- Carrying handle under a ladder rung, which also anchors the two straps that keep the packed ladder shut.
- Rung: aluminium, underside 42 mm wide with shallow ribs, 1.4 mm wall. Two 3.2 mm holes, 132 mm apart, take 4.2 × 13 mm tapping screws from below. Datum: the underside, midway between the holes.
- The hand lifts from below, between the straps: 155 N, about double with a jerk.
- Straps: 25 mm wide, 1.5 mm thick, each held by a 4 mm rivet whose axis runs along the rung, 26 mm below the datum. They lie on the outer sides of their anchors, about 52 mm from the middle.
- Bare or gloved hands, rain, frost.
- 50,000 a year.

The hand pushes the grip up against the rung, so the screws only keep it in place and the shell works in compression. That allows a hollow polypropylene moulding with 2.5 mm walls, open toward the rung, which covers it. Polypropylene also takes up almost no water.

The rung's ribs hold the rim about 0.6 mm off, so rain gets in, and in a closed hollow it would stand and could freeze. Two 5 mm holes through the floor, 7.5 mm either side of its middle, let it out. A standing ladder leans about 16°, so the water runs to one long edge of the floor; a single hole in the middle would leave it about 2 mm deep there.

It is 180 × 30 mm and 12 mm deep, with 4 mm rounded lower edges for the fingers. The screws sit in wells 132 mm apart. Their heads clamp a 2.5 mm floor against the rung and stay about 6 mm inside the surface, out of the hand's way.

Two lugs, 150 mm apart, hang 21 mm below the grip and carry the straps on their outer faces. They stand outside the wells and leave 147 mm between them for the hand. Each is 20 mm wide and about 3 mm thick, with a 4.2 mm hole, 7 mm from its end, for the rivet.

Gloves set that width: a large hand is about 95 mm across, a work glove brings it to about 110 mm, and a handle for gloves should have about 125 mm. With the straps 52 mm from the middle, the lugs would be 100 mm apart and leave only 97 mm, and even close against the wells' inner sides they would leave only about 115 mm.

The straps therefore lie about 77 mm from the middle. Their designer is asked to move each riveted end 25 mm outward, and to add what length the straps then lack to close round the packed ladder, at most 50 mm in all.

The mould parts at the rim, and two slides core the rivet holes.

The part in CadQuery (millimetres):

```python
"""Grip. Hangs from z = 0, the rung's underside."""

import cadquery as cq

DRAFT = 0.6
SCREW_HOLE = 4.5
GRIP_L, GRIP_W, GRIP_H, GRIP_WALL, GRIP_SCREWS = 180, 30, 12, 2.5, 132
DRAIN_D, DRAIN_Y = 5, 7.5
LUG_X, LUG_W, LUG_T, LUG_H, LUG_HOLE = 75, 20, 3, 21, 4.2
STRAP_DOWN = GRIP_H + LUG_H - 7

outline = cq.Sketch().rect(GRIP_L, GRIP_W).vertices().fillet(10)
grip = (
    cq.Workplane("XY")
    .placeSketch(outline)
    .extrude(-GRIP_H, taper=3)
    .faces("<Z")
    .edges()
    .fillet(4)
)

inside = (
    cq.Sketch()
    .rect(GRIP_L - 2 * GRIP_WALL, GRIP_W - 2 * GRIP_WALL)
    .vertices()
    .fillet(10 - GRIP_WALL)
)
hollow = (
    cq.Workplane("XY")
    .placeSketch(inside)
    .extrude(GRIP_WALL - GRIP_H, taper=3)
    .faces("<Z")
    .edges()
    .fillet(1.5)
)
grip = grip.cut(hollow)

# wells for the screws
down = cq.Vector(0, 0, -1)
post = cq.Solid.makeCone(6.8, 7.2, GRIP_H - 1, cq.Vector(0, 0, 0), down)
bore = cq.Solid.makeCone(4.7, 5, GRIP_H - GRIP_WALL, cq.Vector(0, 0, -GRIP_WALL), down)
screws = cq.Workplane("XY").rarray(GRIP_SCREWS, 1, 2, 1)
grip = (
    grip.union(screws.eachpoint(lambda loc: post.moved(loc)))
    .cut(screws.circle(SCREW_HOLE / 2).extrude(-GRIP_H))
    .cut(screws.eachpoint(lambda loc: bore.moved(loc)))
)

# drains toward both long edges, as the ladder leans
drains = cq.Workplane("XY").rarray(1, 2 * DRAIN_Y, 1, 2).circle(DRAIN_D / 2)
grip = grip.cut(drains.extrude(-GRIP_H))

# lugs for the straps, outside the wells to leave room for a glove
lugs = (
    cq.Workplane("XY", origin=(0, 0, -GRIP_H))
    .rarray(2 * LUG_X, 1, 2, 1)
    .slot2D(LUG_W, LUG_T + 0.2, 90)
    .extrude(-LUG_H, taper=DRAFT)
)
strap_hole = (
    cq.Workplane("YZ", origin=(0, 0, -STRAP_DOWN))
    .circle(LUG_HOLE / 2)
    .extrude(GRIP_L / 2, both=True)
)

result = grip.union(lugs).cut(strap_hole)
```
